An angle sensor has to face a magnet on the end of a shoulder shaft. The magnet is 6 mm across, and the sensor needs a gap of 1 mm to it.

Sizes are from the shaft's axis and the robot's middle plane:
- The magnet's face is 85 mm from the middle plane. The shaft and its clutch run outward from there, up to 21 mm in radius.
- Sensor: 22 mm high, 26 mm wide, 9 mm thick, with M3 threads in its back at axis height, 9 mm to each side.
- Support beam: top face 34 mm below the axis, with M4 threads 59 mm from the middle plane, 8 mm to each side of the axis.
- A cable collar 50 mm across stands on the middle plane.

The sensor weighs 8 g and nothing loads it. The beam is reached from above. Two per robot, so 100 a year.

For an 8 g sensor, stiffness and position matter, not strength. One bent angle does it: laser-cut from 2 mm 5052 sheet, bent once and tumbled. Aluminium also leaves the magnet's field alone, which a steel sheet would not.

The upright's face stands 75 mm from the middle plane. With the 9 mm sensor on it, 85 - 75 - 9 leaves the 1 mm gap.

The foot points inward, away from the shaft. Outward, its screws would lie under the clutch, where no key gets in from above. It reaches 23 mm from the upright's face and so ends 52 mm from the middle plane, clear of the cable collar.

The bracket is 30 mm wide, 2 mm more than the sensor on each side, and rises 12 mm above the axis. The bend has an inside radius of 3 mm, one and a half thicknesses.

The part in CadQuery (millimetres):

```python
"""Encoder bracket. The origin lies on the shaft's axis, in the upright's face that carries the sensor; x points down, z inward to the robot's middle plane."""

import cadquery as cq

SHOULDER_Z = 1150

CLEAR = {2: 2.4, 3: 3.4, 4: 4.5, 5: 5.5, 6: 6.6, 8: 9}  # clearance holes
TOP_PLATE_Z = 1104
TOP_PLATE_T = 6
BEAM_Z = TOP_PLATE_Z + TOP_PLATE_T
BEAM_T = 6
BEAM_TOP = BEAM_Z + BEAM_T
ENCODER_X, ENCODER_T, ENCODER_SCREWS, ENCODER_FOOT_SCREWS = 75, 2, [(0, -9), (0, 9)], [(59, -8), (59, 8)]

BEND_RADIUS = 1.5  # inside radius in thicknesses

foot_x = SHOULDER_Z - BEAM_TOP  # the foot's underside, on the beam
foot_end = 23
outside = (BEND_RADIUS + 1) * ENCODER_T  # outside radius of the bend

# upright, bend and foot
bracket = (
    cq.Workplane("XZ")
    .moveTo(-12, 0)
    .lineTo(foot_x - outside, 0)
    .tangentArcPoint((foot_x, outside), relative=False)
    .lineTo(foot_x, foot_end)
    .lineTo(foot_x - ENCODER_T, foot_end)
    .lineTo(foot_x - ENCODER_T, outside)
    .tangentArcPoint((foot_x - outside, ENCODER_T), relative=False)
    .lineTo(-12, ENCODER_T)
    .close()
    .extrude(15, both=True)
    .edges("(|Z and <X) or (|X and >Z)")
    .fillet(4)
)

sensor_holes = cq.Workplane("XY").pushPoints(ENCODER_SCREWS).circle(CLEAR[3] / 2).extrude(ENCODER_T)
foot_holes = (
    cq.Workplane("YZ", origin=(foot_x - ENCODER_T, 0, 0))
    .pushPoints([(y, ENCODER_X - x) for x, y in ENCODER_FOOT_SCREWS])
    .circle(CLEAR[4] / 2)
    .extrude(ENCODER_T)
)

result = bracket.cut(sensor_holes).cut(foot_holes)
```
